In a hand starter, the reel turns on a post that stands on a floor of 0.91 mm steel sheet. The sheet alone is too thin to hold the post. This part spreads the post's load over the floor.

Requirements, with heights from the floor's inner face:
- Floor: flat out to 46 mm radius.
- Post, on the axis: a 24 mm collar stands on this part, and a six-sided spigot, 10 mm across flats, passes through it. The spigot must not turn while an M6 screw is tightened in the post.
- Post's load: up to 25 Nm of bending, in any direction.
- Spring arbor: stands on this part with three 4.1 mm pegs, equally spaced at 16 mm radius, and brings 0.9 Nm.
- A reel turns above, with its lowest edge at 3.2 mm.
- Keep it light. 200,000 a year.

Bending of 25 Nm wants a wide base. On a 90 mm disc, six spot welds near the rim, at about 38 mm radius, each see at most 2 × 25,000/(6 × 38) = 220 N. Close round the 24 mm collar the same moment would pull three times as hard.

The disc is S355, 2.28 mm thick, which stays under the reel's edge at 3.2 mm. A six-sided hole keys the post, and three 4.0 mm holes take the arbor's pegs as a press fit.

Six 16 mm holes at 30 mm radius save about 22 g and leave six spokes 14 mm wide, with room at their ends for the electrodes. Every web is 7 mm or more, three times the thickness, so a compound die can pierce and blank the whole disc in one stroke, flat and with the holes true to each other.

CAD program (FreeCAD, mm):

```python
"""Spring anchor. Spreads the post's load over the floor, and keys post and arbor."""

import math

import FreeCAD as App
import Part
from FreeCAD import Vector

ANCHOR_D = 90
ANCHOR_SHEET = 2.28
KEY_R, KEY_D, KEY_COUNT = 16, 4, 3
LIGHTENING_R, LIGHTENING_D, SPOKE_COUNT = 30, 16, 6
SPIGOT_AF = 10


def polar(radius, degrees):
    angle = math.radians(degrees)
    return Vector(radius * math.cos(angle), radius * math.sin(angle), 0)


spigot_r = SPIGOT_AF / 2 / math.cos(math.pi / 6)
hexagon = Part.makePolygon([polar(spigot_r, 60 * i) for i in range(6)] + [polar(spigot_r, 0)])
holes = [Part.Face(hexagon).extrude(Vector(0, 0, ANCHOR_SHEET))]

for i in range(KEY_COUNT):
    holes.append(Part.makeCylinder(KEY_D / 2, ANCHOR_SHEET, polar(KEY_R, i * 360 / KEY_COUNT)))

for i in range(SPOKE_COUNT):
    center = polar(LIGHTENING_R, (i + 0.5) * 360 / SPOKE_COUNT)
    holes.append(Part.makeCylinder(LIGHTENING_D / 2, ANCHOR_SHEET, center))

anchor = Part.makeCylinder(ANCHOR_D / 2, ANCHOR_SHEET).cut(holes)

result = anchor
Part.show(result)
```
